We need the top plate of a plug-in ion-source module, 200 a year. It is earthed, runs near 490 °C in vacuum, and carries magnetic flux from a steel tube (69.85 mm outside, taking a 66.5 mm spigot) in to a beam opening of at least 18 mm, with no metal within 35° of the axis from the opening's edge. Angles are anticlockwise from above. At 110°, 230° and 350°, 18.2 mm out, 4-40 screws pull it down with 130 N each onto 6.35 mm alumina tubes; the tubes stand 4.4 mm out of a live anode, which must end 2 to 3 mm below the plate. Two 10-32 screws with 3.4 mm shanks, 57.15 mm apart at 0° and 180°, must stay captive in the plate. Filament posts in 5 mm sleeves pass at 45° and 225°, 54.4 mm apart. A 1/16 × 1/4 inch spring pin at 300°, 1.6 mm below the tube's rim, must cross the tube's wall.

Flux and vacuum together point to magnetic stainless 430, turned from bar, with the holes made on the mill and the pin hole in a jig.

The plate is 4.8 mm thick: pockets of 1.8 mm for the tubes, plus 3.0 mm of 4-40 thread, just over one diameter. With 4.4 mm of tube showing, the anode ends 2.6 mm below. The pockets are 6.8 mm wide, 0.2 mm clear round each tube, because the hotter anode grows more than this plate.

A 1.6 mm flange rests on the tube's rim, above a 3.2 mm spigot. The opening is 20.3 mm, countersunk at 90°, so the plate clears the beam to 45°.

The captive screws' holes are tapped 10-32. A thread run right through can't slide back past them. The post holes are 8.1 mm, leaving 1.5 mm round each sleeve. The pin's hole is 4.3 mm deep, so 2.05 mm stands out to cross the 1.7 mm tube wall.

The model, in CadQuery:

```python
"""Pole piece."""

import math

import cadquery as cq

INCH = 25.4
UNC4_D = 0.112 * INCH
UNF10_D = 0.19 * INCH
CAPTIVE_R = 1.125 * INCH
CATHODE_R, CATHODE_ANGLE = 27.2, 45
STACK_R, STACK_ANGLE, STACK_COUNT = 18.2, 110, 3
KEY_ANGLE = 300  # spring pin
POLE_D, POLE_T, FLANGE_T = 2.75 * INCH, 4.8, 1.6
STEP_D = 66.5  # enters the source's body tube
OPENING_D, MOUTH_D = 20.3, 27.2  # countersunk at 90 degrees
CATHODE_D = 8.1  # an insulating gap round the filament posts, whose sleeves are about 5 across and clear the anode
POLE_POCKET = 1.8  # leaves one diameter of thread for the stack screws
POCKET_D = 6.8
PIN_D = INCH / 16
PIN_L = INCH / 4
PIN_TIP_R, PIN_Z = 35.3, (POLE_T - FLANGE_T) / 2  # keys into a notch of the body tube
PIN_HOLE_DEPTH = PIN_L - (PIN_TIP_R - STEP_D / 2)  # the pin is driven to the floor
PIN_WAY = cq.Vector(math.cos(math.radians(KEY_ANGLE)), math.sin(math.radians(KEY_ANGLE)), 0)

step_h, land = POLE_T - FLANGE_T, POLE_T - (MOUTH_D - OPENING_D) / 2
pole = (
    cq.Workplane("XZ")
    .polyline([(OPENING_D / 2, 0), (STEP_D / 2, 0), (STEP_D / 2, step_h), (POLE_D / 2, step_h),
               (POLE_D / 2, POLE_T), (MOUTH_D / 2, POLE_T), (OPENING_D / 2, land)])
    .close()
    .revolve(360, (0, 0, 0), (0, 1, 0))
    .copyWorkplane(cq.Workplane("XY"))
    .polarArray(CATHODE_R, CATHODE_ANGLE, 360, 2)
    .circle(CATHODE_D / 2)
    .cutBlind(POLE_T)
    .polarArray(CAPTIVE_R, 0, 360, 2)
    .circle(UNF10_D / 2)  # tapped, to keep the screws captive
    .cutBlind(POLE_T)
    .polarArray(STACK_R, STACK_ANGLE, 360, STACK_COUNT)
    .circle(UNC4_D / 2)
    .cutBlind(POLE_T)
    .polarArray(STACK_R, STACK_ANGLE, 360, STACK_COUNT)
    .circle(POCKET_D / 2)
    .cutBlind(POLE_POCKET)
)
pin_hole = (
    cq.Workplane(cq.Plane(origin=PIN_WAY * (STEP_D / 2) + cq.Vector(0, 0, PIN_Z), normal=PIN_WAY))
    .circle(PIN_D / 2)
    .extrude(-PIN_HOLE_DEPTH)
)

result = pole.cut(pin_hole)
```
